The upper end of a small gear pin needs a support in a servo's aluminium top cover. The cover is taken off for gear repairs and must slip back over the pin. Heights are from the cover's inner roof.

- Pin: 1.5 mm, hardened and ground, entering to 1.1 mm above the roof. Its end is chamfered by 0.1 mm.
- A steel pinion turns on the pin just below. Its end is 0.2 mm below the roof, and it needs 0.1 mm of end play against this part.
- A gear wheel, 15.24 mm across on an axis 9.1 mm away, turns up to the same height as the pinion's end. The part must not lie over its teeth.
- Side load at stall: up to about 250 N.
- Greased, indoors.
- 3,000 a year.

The neighbouring wheel settles the outside. Its teeth come within 9.1 − 7.62 = 1.48 mm of the pin's axis, so a bush 2.6 mm across stands 0.18 mm clear of them. That still leaves a wall of 0.54 mm round the pin.

The bush stands 0.1 mm out of the roof, which gives the pinion its end play and a bronze face to run against. It is 1.8 mm long. The pin enters it by 1.2 mm, so at 250 N the pressure is about 250 / (1.5 × 1.0) = 167 MPa, counting the length between the bush's broken edge and the pin's chamfer. That is high for so short a support, but phosphor bronze takes it and is kinder to a hard pin than the aluminium cover would be.

It is turned from bar and pressed into a 2.58 mm seat in the cover. The bore is turned to 1.52 mm, and the press closes it by about 0.01 mm. That leaves the pin about 0.01 mm of play, so the cover still slips on by hand. Every edge is broken by 0.1 mm.

The model, in CadQuery:

```python
"""End bush. Heights are from its lower end, which lies 0.1 mm below the cover's roof."""

import cadquery as cq

SLIP = 0.02
EDGE = 0.1
END_PIN_D = 1.5
END_BUSH_D, END_BUSH_L = 2.6, 1.8  # it stands clear of the neighbouring wheel's teeth


def turned(*profile):
    """A round piece, from the (diameter, height) corners of its half section."""
    return (
        cq.Workplane("XZ")
        .polyline([(d / 2, z) for d, z in profile])
        .close()
        .revolve(360, (0, 0), (0, 1))
    )


def ring(bore, d, length, edge=EDGE):
    """A plain ring with all four edges broken."""
    return turned(
        (bore + 2 * edge, 0),
        (d - 2 * edge, 0),
        (d, edge),
        (d, length - edge),
        (d - 2 * edge, length),
        (bore + 2 * edge, length),
        (bore, length - edge),
        (bore, edge),
    )


result = ring(END_PIN_D + SLIP, END_BUSH_D, END_BUSH_L)
```
